Covers the latch in the root of a drone's folding arm and keeps its parts in place. Datum: middle of the lever's dowel; y outward, z up.
- Seat: the arm's flat top at z = 6.5, with M2 threads at (±13, 4.2).
- Dowel: 2 mm thick, 24 long, in slots open to the top. It must not rise.
- Lever: 19.2 wide, filling the dowel's middle. Its hook reaches y = -16.4 and rises 0.6 above the seat when pressed. Its thumb button begins at y = 10.6 and must stay free.
- At rest a spring holds the lever up against this part at y = 7, with about 14 N.
- Body shell beneath the inner end: 0.4 below the seat; its recess is 40.8 wide and ends at y = -18.4.
- Outdoors, -20 to +50 °C, gloved hands.
- Needed: 1,000 a year.

One plate does three jobs: it covers the latch, stops the lever and holds the dowel. It is a PA6-GF30 moulding of 38.4 × 27.2 × 2.5 mm, stiff enough for the lever's 14 N, which acts between its two screws.

Two small pegs hang from the underside beside the lever and end 0.1 mm above the dowel. The dowel can therefore be dropped into open slots and needs no pressing or clip.

The inner end lies over the hook. A pocket 1.1 mm deep lets the hook rise its 0.6 mm, and 1.4 mm of plate stays above it. At the very edge the plate is notched over the width of the hook.

The outer edge stops 0.4 mm short of the button. The screws are countersunk and the outline's top edges have a 0.7 mm chamfer, so gloves don't catch. The notch's top edges have the same chamfer, for left sharp they would catch a glove too. It thins the plate over the pocket from 1.4 to 0.7 mm at the notch's very edge. Everything lies along one pull, and a two-plate mould is enough.

CAD program (CadQuery, mm):

```python
"""Latch plate. The origin lies on the seat, 4 outward of the dowel's middle and 6.5 above it."""

import math
import cadquery as cq

SIDES = (1, -1)
DRAFT = 1
CLEAR = {2: 2.4, 2.2: 2.6, 2.5: 2.9, 3: 3.4}
ROOT_TOP = 23
LATCH_Y = -4
LATCH_Z = 16.5
PLATE_HALF = 19.2
PLATE_Y = (-21, 6.2)
PLATE_T = 2.5
PLATE_SCREWS = [(s * 13, 0.2) for s in SIDES]


def tan(degrees):
    return math.tan(math.radians(degrees))


def block(xs, ys, zs):
    """A plain block between the given limits."""
    (x0, x1), (y0, y1), (z0, z1) = xs, ys, zs
    return cq.Workplane("XY", origin=(x0, y0, z0)).box(x1 - x0, y1 - y0, z1 - z0, centered=False)


plate = (
    cq.Workplane("XY", origin=(0, sum(PLATE_Y) / 2, 0))
    .rect(2 * PLATE_HALF - 2, PLATE_Y[1] - PLATE_Y[0] - 2)
    .offset2D(1)
    .extrude(PLATE_T, taper=DRAFT)
    .cut(block((-10, 10), (PLATE_Y[0] - 1, PLATE_Y[0] + 3), (-1, 4)))
    .faces(">Z")
    .edges()
    .chamfer(0.7)  # the notch's top edges too, so that gloves don't catch
    .cut(block((-10, 10), (PLATE_Y[0], LATCH_Y - 3), (-1, 1.1)))  # the hook rises into it
)

# keep the dowel down
rib_length = 0.5 - (LATCH_Z + 1.1 - ROOT_TOP)
rib_inset = rib_length * tan(0.6)
rib = (
    cq.Workplane("XY", origin=(11.2, LATCH_Y, 0.5))
    .rect(1.6, 1.9)
    .workplane(offset=-rib_length)
    .rect(1.6 - 2 * rib_inset, 1.9 - 2 * rib_inset)
    .loft(ruled=True)
)
plate = plate.union(rib).union(rib.mirror("YZ"))

result = (
    plate.faces(">Z")
    .workplane(origin=(0, 0, PLATE_T))
    .pushPoints(PLATE_SCREWS)
    .cskHole(CLEAR[2], 4.5, 90)
)
```
